Six air channels need one block to carry their valves, sensors and hose ports. Three work at 6 bar and three at 2 bar, and the two groups must not connect.

Each channel has a fill valve and a vent valve, 19 mm across, on top. Both screw in by a hollow M5 stud; air enters through the stud and leaves through a ring groove of 6.5 mm radius in the seat. Each channel also has an M5 hose port in front and an M5 pressure sensor behind. Each group has a G1/8 supply, exhaust and relief valve.

The block bolts behind a panel. From the middle of its lower front edge, the hose ports are at x ±11, ±33 and ±55, and two M4 screws at x ±44, all 16 mm up. Room: 160 x 50 x 25 mm. We need 50 a year.

Aluminium 6061-T6 takes small threads well, and at 50 a year drilling a block beats any casting. It measures 146 x 45 x 22 mm.

Each channel is one bore from front port to sensor, 16 mm up. Galleries run below at 7 mm, pressure behind and exhaust in front, with 2.5 mm of metal under the channels. They are drilled 61 mm deep from each end, so the two groups' galleries end 24 mm apart.

The valves' flow path sets the rest. A fill valve's stud opens into the pressure gallery, and a 2 mm hole 6.5 mm away leads from its ring groove to the channel. A vent valve's stud opens into the channel, and its groove into the exhaust. No bore needs a cross-plug. The thinnest wall as drawn, 1.9 mm, is between a fill thread and its channel. But the program's holes end flat. A common 118° drill, taken 8.5 mm deep at full width under a vent valve, brings its point within 0.8 mm of the exhaust gallery. Drill the vent valves' holes 8.5 mm deep to the point, which leaves 2.1 mm, and tap them 5 mm deep for the valves' 4 mm studs.

CAD program (CadQuery, mm):

```python
"""Manifold. Each half has its own pressure gallery at the back and exhaust gallery at the front; its three channels cross above both.
A fill valve's stud opens into the pressure gallery, a vent valve's into the channel.
The origin is the middle of the underside, 22.5 mm behind the lower front edge; the front faces -y."""

import math
import cadquery as cq

SCREW_D = 4
CHANNELS = ["front", "outer", "flexor", "extensor", "pronator", "inner"]  # three on the high gallery, then three on the low one
MANIFOLD_L, MANIFOLD_W, MANIFOLD_H = 146, 45, 22
CHANNEL_PITCH, CHANNEL_Z, GALLERY_Y, GALLERY_Z, GALLERY_DEEP, STUD_OFF, TRANSFER_D, TRANSFER_DEEP = 22, 16, 11, 7, 61, 6.5, 2, 12
CHANNEL_X = [(k - (len(CHANNELS) - 1) / 2) * CHANNEL_PITCH for k in range(len(CHANNELS))]
BESIDE_X = [x + math.copysign(STUD_OFF, x) for x in CHANNEL_X]
MANIFOLD_SCREW_X = 2 * CHANNEL_PITCH
RELIEF_X = CHANNEL_PITCH
M4_DRILL, M4_DEEP, M5_DRILL, M5_DEEP, G18_DRILL, G18_DEEP, TAP_ROOM = 3.3, 8.5, 4.2, 6.5, 8.8, 8.5, 2  # ports: M5 and G1/8
PORT_D = 5  # thread diameter, major
UNION_D = 9.73  # thread diameter, major

# local coordinates: front (x, z), back (z, x), right (y, z), left (z, y), top (x, y)
FRONT = cq.Workplane("XZ", origin=(0, -MANIFOLD_W / 2, 0))
BACK = cq.Workplane("ZX", origin=(0, MANIFOLD_W / 2, 0))
RIGHT = cq.Workplane("YZ", origin=(MANIFOLD_L / 2, 0, 0))
LEFT = cq.Workplane("ZY", origin=(-MANIFOLD_L / 2, 0, 0))
TOP = cq.Workplane("XY", origin=(0, 0, MANIFOLD_H))

PORTS = [(x, CHANNEL_Z) for x in CHANNEL_X]
GAUGES = [(CHANNEL_Z, x) for x in CHANNEL_X]
FILLS = [(x, GALLERY_Y) for x in BESIDE_X]
VENTS = [(x, -GALLERY_Y) for x in CHANNEL_X]
FILL_TRANSFERS, VENT_TRANSFERS = [(x, GALLERY_Y) for x in CHANNEL_X], [(x, -GALLERY_Y) for x in BESIDE_X]
RELIEF_PORTS = [(GALLERY_Z, side * RELIEF_X) for side in (-1, 1)]
MANIFOLD_TAPS = [(side * MANIFOLD_SCREW_X, CHANNEL_Z) for side in (-1, 1)]

block = cq.Workplane("XY").box(MANIFOLD_L, MANIFOLD_W, MANIFOLD_H, centered=(True, True, False))

# pressure and exhaust galleries, from both ends
block = (
    block.copyWorkplane(LEFT)
    .pushPoints([(GALLERY_Z, GALLERY_Y), (GALLERY_Z, -GALLERY_Y)])
    .cboreHole(G18_DRILL, UNION_D, G18_DEEP, GALLERY_DEEP)
    .copyWorkplane(RIGHT)
    .pushPoints([(GALLERY_Y, GALLERY_Z), (-GALLERY_Y, GALLERY_Z)])
    .cboreHole(G18_DRILL, UNION_D, G18_DEEP, GALLERY_DEEP)
)

# relief ports, then the channels from the back and the front
block = (
    block.copyWorkplane(BACK)
    .pushPoints(RELIEF_PORTS)
    .cboreHole(G18_DRILL, UNION_D, G18_DEEP, MANIFOLD_W / 2 - GALLERY_Y + 1)
    .copyWorkplane(BACK)
    .pushPoints(GAUGES)
    .cboreHole(M5_DRILL, PORT_D, M5_DEEP, MANIFOLD_W / 2)
    .copyWorkplane(FRONT)
    .pushPoints(PORTS)
    .cboreHole(M5_DRILL, PORT_D, M5_DEEP, MANIFOLD_W / 2)
    .copyWorkplane(FRONT)
    .pushPoints(MANIFOLD_TAPS)
    .cboreHole(M4_DRILL, SCREW_D, M4_DEEP, M4_DEEP + TAP_ROOM)
)

# valve studs and transfers, from the top
block = (
    block.copyWorkplane(TOP)
    .pushPoints(FILLS)
    .cboreHole(M5_DRILL, PORT_D, M5_DEEP, MANIFOLD_H - GALLERY_Z)
    .copyWorkplane(TOP)
    .pushPoints(VENTS)
    .cboreHole(M5_DRILL, PORT_D, M5_DEEP, M5_DEEP + TAP_ROOM)
    .copyWorkplane(TOP)
    .pushPoints(FILL_TRANSFERS)
    .hole(TRANSFER_D, MANIFOLD_H - CHANNEL_Z)
    .copyWorkplane(TOP)
    .pushPoints(VENT_TRANSFERS)
    .hole(TRANSFER_D, TRANSFER_DEEP)
)

result = block
```
